Design the ring piston of a double-acting gripper cylinder, 57 mm in bore, run at 6.9 bar for two million cycles a year. Taking the lower stop as datum, a raised ring 38 to 44 mm across, the roof lies at 15.19 mm and the piston must travel 5.49 mm between them; air enters at the wall just under the roof and just below the stop. A hollow steel stem comes through the roof with a 22 mm shoulder, which stands at 9.7 mm when the piston is down; below it follow a 19 mm journal 5 mm long and an M18 thread ending 14 mm under the shoulder, for a nut 28 mm across and 8 mm thick. The joint must be airtight and pass 1,498 N down and about 1,570 N up, on 600 pistons a year.

Roof height less travel makes the piston 15.19 - 5.49 = 9.7 mm tall at its stops. It is turned from 6061-T6 with rim, grooves and bore in one chucking, so they share one axis.

- The rim is 56.6 mm across and bare. A PTFE guide ring in its own groove keeps it off the cylinder wall.
- The seal groove leaves 1.75 mm for a 2 mm cord, a squeeze of 12.5% for a sliding seal.
- Only a 32 mm boss touches the roof. The rim stays 1.1 mm lower, so air can spread over it at once.
- The hub is 6 mm thick, which leaves the stem's last 8 mm for the nut. The nut sits in a 36 mm well, 3.7 mm deep, which saves height.
- A groove in the 19.05 mm bore takes an O-ring that seals the joint on the journal.

CAD program (CadQuery, mm):

```python
"""Piston. Ring piston; z = 0 is its underside."""

import cadquery as cq

LEAD = 0.5  # lead-in chamfer
EDGE = 0.3  # small chamfer
BIG_GROOVE_W = 2.65
BIG_GROOVE_DEPTH = 1.75
SMALL_GROOVE_W = 2
SMALL_GROOVE_DEPTH = 1.2
BORE_D = 57
PISTON_D, PISTON_RIM_H, PISTON_H, PISTON_BOSS_D = 56.6, 8.6, 9.7, 32
PISTON_SEAL_H = 2.6
GUIDE_H = 6.1
GUIDE_GROOVE_W = 2.5
GUIDE_T = 1.55
GUIDE_PLAY = 0.1
NUT_WELL_D, HUB_L = 36, 6
JOINT_SEAL_DROP = 2.9  # below the stem's shoulder
JOURNAL_D = 19
JOURNAL_PLAY = 0.05
PISTON_BORE_D = JOURNAL_D + JOURNAL_PLAY


def groove(wall_d, floor_d, middle, width):
    """The corners (radius, z) of a groove, from below upward."""
    low, high = middle - width / 2, middle + width / 2
    return [(wall_d / 2, low), (floor_d / 2, low), (floor_d / 2, high), (wall_d / 2, high)]


rim, bore, well, boss = PISTON_D / 2, PISTON_BORE_D / 2, NUT_WELL_D / 2, PISTON_BOSS_D / 2
nut_seat = PISTON_H - HUB_L

# Grooves for seal and guide ring, stop boss, seat on the stem, well for the nut
piston = (
    cq.Workplane("XZ")
    .polyline([
        (well + EDGE, 0), (rim - LEAD, 0), (rim, LEAD),
        *groove(PISTON_D, BORE_D - 2 * BIG_GROOVE_DEPTH, PISTON_SEAL_H, BIG_GROOVE_W),
        *groove(PISTON_D, BORE_D - GUIDE_PLAY - 2 * GUIDE_T, GUIDE_H, GUIDE_GROOVE_W),
        (rim, PISTON_RIM_H - LEAD), (rim - LEAD, PISTON_RIM_H), (boss, PISTON_RIM_H), (boss, PISTON_H),
        (bore + EDGE, PISTON_H), (bore, PISTON_H - EDGE),
        *groove(PISTON_BORE_D, JOURNAL_D + 2 * SMALL_GROOVE_DEPTH, PISTON_H - JOINT_SEAL_DROP, SMALL_GROOVE_W)[::-1],
        (bore, nut_seat), (well, nut_seat), (well, EDGE),
    ])
    .close()
    .revolve(360, (0, 0, 0), (0, 1, 0))
)

result = piston
```
